Design the left end wall of an open freezer rack; 2,000 are needed a year. Take z = 0 on the rack's floor and y = 0 at mid-depth, with the open front at y = -70.

The floor is flat from y = -68.8 to 58.4 and slopes down from there to the bend of its lip. The roof's underside is at z = 222 and its top at 222.6. Its front edge, folded under from y = -70 to -62, stops just short of the wall and has a raw end to be covered. Lips of the floor and roof pass behind the wall, with front faces at y = 69.4. Three shelves meet its inner face with 12 mm high flanges from y = -69 to 67, undersides at z = 55.3, 110.3 and 165.3.

A handle on the outer face pulls outward with 150 N, shared between y = ±49.5 at z = 107.6. Boxes of 5 N slide in along the floor and must stop before the lips. Nothing else may project outward. The brake folds no tighter than one sheet thickness inside.

The wall joins floor, roof, lips and shelves, and takes the handle's pull. I use 0.8 mm stainless 304, laser cut and folded on the brake with a 0.8 mm inside radius.

Three flanges, each 13 mm wide, turn inward so that the outside stays flat. The foot and top flanges lap the floor and roof for three spot welds each. The rear one laps the lips and stops the boxes.

A box must climb onto the foot flange, so its front end is ground to a 15° ramp, which rises 0.8 mm in 3 mm.

At the top front corner an 8 mm wide ear rises to z = 222.6 and covers the end of the roof's fold. A 1 mm slot parts it from the top bend. The ear's top corners are rounded to 1.2 mm, like the fold's nose; the 2 mm of the flanges' corners would leave up to 0.3 mm of the nose bare.

Each shelf flange gets three welds. The middle one has two more at y = ±37.5, beside the handle's fixings, to carry the pull into the shelf.

The model, in OpenSCAD:

```openscad
// Left wall.

$fn = 96;

DEPTH = 140;
HEIGHT = 225;
ROWS = 4;
THICK = 0.8;  // end walls
THIN = 0.6;  // decks, dividers, shelves and strips
MID_Z = 113;  // middle shelf
CORNER_R = 2;  // free corners of all flanges
HEM_WIDTH = 8;  // folded under along the front edge
HEM_HEIGHT = 4 * THIN;  // open, since the brake folds 304 no tighter than one thickness
NOSE_R = HEM_HEIGHT / 2;  // outside of the hem's fold, and the ear's corners
UPRIGHT_HEIGHT = HEIGHT - HEM_HEIGHT - THIN;
WALL_DEPTH = DEPTH - THIN;
TAB_WIDTH = 13;  // foot tab, top tab and rear stop
FOOT_FRONT = 2 - DEPTH / 2;  // the foot tab lies on the flat of the floor
FOOT_REAR = 57;
RAMP_ANGLE = 15;  // a box rides up the foot tab's front end, which is ground to just short of the web
RAMP_GAP = 0.2;
NECK_Y = HEM_WIDTH + 1 - DEPTH / 2;  // the top tab begins behind the open hem
SHOULDER = UPRIGHT_HEIGHT - 2.1;  // passes 0.3 under the top hem
EAR_HEIGHT = UPRIGHT_HEIGHT + THIN - SHOULDER;  // an ear on each end wall covers the end of the top hem
SHELF_DEPTH = 136;
SHELF_SETBACK = 1;
SHELF_Y = SHELF_SETBACK + (SHELF_DEPTH - DEPTH) / 2;
ROW_PITCH = 55;
SHELF_ZS = [for (i = [1 : ROWS - 1]) MID_Z - THIN / 2 + (i - ROWS / 2) * ROW_PITCH];
DIMPLE_D = 3;
DIMPLE_DEPTH = 0.1;
WELD_OFFSET = 7.5;  // from the sheet beside the lap: room for an electrode of 13
FLANGE_WELD_PITCH = 61;
TAB_WELD_PITCH = 53;
TAB_WELD_Y = -2;
BAIL_WIDTH = 124;
BAIL_R = 7.5;
CLIP_WIDTH = 12;
CLIP_Y = BAIL_WIDTH / 2 - BAIL_R + 1 - CLIP_WIDTH / 2;
PULL_WELD_Y = CLIP_Y - 12;  // one more weld on the middle shelf's flange beside each clip shares the pull

eps = 0.01;

// A weld dimple, to be sunk into a face at z = 0.
module dimple() {
    cylinder(d = DIMPLE_D, h = 2 * DIMPLE_DEPTH, center = true);
}

// A right-angled bend and its leg. It leaves the edge of a sheet along +y, turns to +x, and is centred in z.
module flange(thickness, width, length) {
    step = 360 / $fn;
    tip = width - thickness / 2;
    intersection() {
        // section, rooted in the sheet
        linear_extrude(length + 2, center = true)
            polygon(concat(
                [for (a = [180 : -step : 90]) thickness * [1.5 + 2 * cos(a), 2 * sin(a)]],
                [[tip + 1, 2 * thickness], [tip + 1, thickness]],
                [for (a = [90 : step : 180]) thickness * [1.5 + cos(a), sin(a)]],
                [[thickness / 2, -eps], [-thickness / 2, -eps]]
            ));
        // outline with the free corners rounded
        rotate([90, 0, 0])
            linear_extrude(6 * thickness, center = true)
                hull() {
                    translate([-thickness, -length / 2])
                        square([thickness, length]);
                    for (side = [-1, 1])
                        translate([tip - CORNER_R, side * (length / 2 - CORNER_R)])
                            circle(CORNER_R);
                }
    }
}

// A web on x = 0 with a ramped foot tab, a top tab and a rear stop, all towards +x.
module upright(thickness, depth) {
    bend = 2 * thickness;
    front = -DEPTH / 2;
    rear = depth - DEPTH / 2 - bend;
    top = UPRIGHT_HEIGHT - bend;
    difference() {
        union() {
            rotate([90, 0, 90])
                linear_extrude(thickness, center = true)
                    polygon([[front, bend], [rear, bend], [rear, top], [NECK_Y, top], [NECK_Y, SHOULDER], [front, SHOULDER]]);
            // foot tab
            translate([0, (FOOT_FRONT + FOOT_REAR) / 2, bend])
                rotate([-90, 0, 0])
                    flange(thickness, TAB_WIDTH, FOOT_REAR - FOOT_FRONT);
            // top tab
            translate([0, (NECK_Y + rear) / 2, top])
                rotate([90, 0, 0])
                    flange(thickness, TAB_WIDTH, rear - NECK_Y);
            // rear stop
            translate([0, rear, UPRIGHT_HEIGHT / 2])
                flange(thickness, TAB_WIDTH, top - bend);
        }
        // ramp
        translate([thickness / 2 + RAMP_GAP, 0, 0])
            rotate([90, 0, 90])
                linear_extrude(TAB_WIDTH)
                    polygon([
                        [FOOT_FRONT, 0],
                        [FOOT_FRONT + bend / tan(RAMP_ANGLE), bend],
                        [FOOT_FRONT - eps, bend],
                        [FOOT_FRONT - eps, 0]
                    ]);
        for (i = [-1 : 1])
            translate([WELD_OFFSET, TAB_WELD_Y + i * TAB_WELD_PITCH, thickness])
                dimple();
    }
}

// Covers the end of the top hem, whose nose its front corner follows; its lower part runs into the web.
module ear() {
    rotate([90, 0, 90])
        linear_extrude(THICK, center = true)
            translate([-DEPTH / 2, SHOULDER])
                hull() {
                    translate([0, -NOSE_R])
                        square([HEM_WIDTH, NOSE_R]);
                    for (y = [NOSE_R, HEM_WIDTH - NOSE_R])
                        translate([y, EAR_HEIGHT - NOSE_R])
                            circle(NOSE_R);
                }
}

rows = [for (z = SHELF_ZS) z + WELD_OFFSET - HEM_HEIGHT];

difference() {
    union() {
        upright(THICK, WALL_DEPTH);
        ear();
    }
    translate([-THICK / 2, 0, 0])
        rotate([90, 0, 90]) {
            for (z = rows, i = [-1 : 1])
                translate([SHELF_Y + i * FLANGE_WELD_PITCH, z])
                    dimple();
            for (y = [-PULL_WELD_Y, PULL_WELD_Y])
                translate([y, rows[1]])
                    dimple();
        }
}
```
